- The front half of the hollow bar that takes a hip drive's push down to the left thigh. A rear half closes it along its innermost and outermost lines.
- Datum: the hip axis, and for outward the inner face of the drive's arm. Points are given as down, outward, forward, in mm.
- The leg leaves this centre line free: (100, 14, 0), (168, 22, 3), (230, 5, 27), (283, -60, 58), (309, -75, 65).
- Top: an oval seat 26.3 x 14.3, from 74 to 96 down, its long side fore and aft.
- Bottom: an oval seat 28.3 x 13.3, from 311 down. The bar must end by 331. Here the oval has twisted 75 degrees to lie on the thigh, and heads 4 degrees forward.
- Loads at 336 down: 47 N fore and aft, 150 N sideways. Sweat and rain.
- The wearer carries its mass. 800 a year.

The sideways pull sets the section. With its rear half this piece forms an oval 26 x 14 mm at the top seat, with a 1 mm wall. There it sees 150 N x 240 mm x 7 / 1,466 mm⁴ = 172 MPa, and 6061-T6 bears 240. The fore-and-aft push gives only 38 MPa. A solid bar would weigh almost five times as much.

The oval grows to about 30 x 15 mm in the sweep, then returns to 28 x 13 for the lower seat. Both ends leave 0.15 mm for adhesive.

The edges follow the innermost and outermost lines all the way down, although the section twists. Seen from the front there is no undercut, so the piece draws straight off a simple press tool.

The blank is laser-cut and pressed in the softer T4 temper. It is welded to its other half, and the whole bar is then heat-treated to T6, which restores the strength along the seams. On the 22 mm at the top and the 19 mm at the bottom that enter the seats, the seams are ground flush, as a bead wouldn't fit in the 0.15 mm. These ends are masked when the bar is painted, so that the adhesive grips bare metal.

The part in CadQuery (millimetres):

```python
"""Left bar front. The origin lies on the hip axis, level with the inner face of the drive's arm; x runs down the thigh, y to the rear and z outward. The stations are worked out for the right bar, where y runs forward, and mirrored."""

from math import atan2, cos, pi, radians, sin
import cadquery as cq

LEFT = 1
FRONT = 1
HINGE_S = 63
HINGE_Z = 14
SOCKET_FLOOR = 11
BAR_ROWS = [
    (100, HINGE_Z, 0, 13, 7, 0),
    (135, 18, 0, 13.5, 7, 4),
    (168, 22, 3, 14.3, 7.2, 14),
    (200, 21, 12, 15, 7.5, 31),
    (230, 5, 27, 15, 7.3, 50),
    (257, -26, 44, 14.5, 7, 64),
    (283, -60, 58, 14, 6.6, 73),
    (309, -75, 65, 14, 6.5, 75),
]
BAR_FROM, BAR_TO, BAR_PITCH, BAR_SECTIONS = HINGE_S + SOCKET_FLOOR, 330, 4, 44
BAR_WALL = 1  # at the socket 38 MPa at peak torque, and 172 of the 240 that it bears under 150 N sideways on the cuff


def polar(r, angle):
    return r * cos(radians(angle)), r * sin(radians(angle))


def bar_stations():
    """Centre, heading, half width, half thickness and twist at even steps down the right bar. x down the thigh, y forward, z outward."""
    line = cq.Edge.makeSpline(
        [cq.Vector(s, f, w) for s, w, f, *_ in BAR_ROWS],
        tangents=[cq.Vector(1, 0, 0), cq.Vector(*polar(1, BAR_PITCH))],
    )
    shape = cq.Edge.makeSpline(
        [cq.Vector(a, b, turn) for *_, a, b, turn in BAR_ROWS],
        tangents=[cq.Vector(0, 0, 0.01)] * 2,
        parameters=[r[0] for r in BAR_ROWS],
        scale=False,
    )
    stations = []
    for k in range(BAR_SECTIONS):
        s = BAR_FROM + (BAR_TO - BAR_FROM) * k / (BAR_SECTIONS - 1)
        inside, low, high = min(max(s, BAR_ROWS[0][0]), BAR_ROWS[-1][0]), 0, 1
        for _ in range(30):
            u = (low + high) / 2
            low, high = (u, high) if line.positionAt(u).x < inside else (low, u)
        point, heading = line.positionAt(u), line.tangentAt(u)
        sizes = shape.positionAt(inside, mode="parameter").toTuple()
        stations.append((point + heading * ((s - point.x) / heading.x), heading, *sizes))
    return stations


def bar_arc(station, inset, half, side):
    """Half of the oval in the plane across the thigh, from its inner extreme to its outer: the one in front or the one behind."""
    centre, heading, a, b, twist = station
    thick = cq.Vector(0, sin(radians(twist)), cos(radians(twist)))
    wide = thick.cross(heading).normalized()
    axes = [v - heading * (v.x / heading.x) for v in (wide * (a - inset), heading.cross(wide) * (b - inset))]
    phase = atan2(axes[1].z, axes[0].z)
    across = axes[0] * cos(phase) + axes[1] * sin(phase)
    rise = axes[1] * cos(phase) - axes[0] * sin(phase)
    rise = rise * (half if rise.y > 0 else -half)

    def handed(v):
        return cq.Vector(v.x, -side * v.y, v.z)

    points = [handed(centre - across * cos(pi * k / 10) + rise * sin(pi * k / 10)) for k in range(11)]
    return cq.Edge.makeSpline(
        points,
        tangents=[handed(rise) * (way * pi / 10) for way in (1, -1)],
        parameters=list(range(11)),
        scale=False,
    )


def bar_arcs(side, half):
    """The outside and the inside of one half at every station."""
    return [(bar_arc(station, 0, half, side), bar_arc(station, BAR_WALL, half, side)) for station in bar_stations()]


def make_bar_half(side, half):
    sections = [
        cq.Wire.assembleEdges(
            [
                skin,
                cq.Edge.makeLine(skin.endPoint(), room.endPoint()),
                room,
                cq.Edge.makeLine(room.startPoint(), skin.startPoint()),
            ]
        )
        for skin, room in bar_arcs(side, half)
    ]
    return cq.Workplane(obj=cq.Solid.makeLoft(sections))


result = make_bar_half(LEFT, FRONT)
```
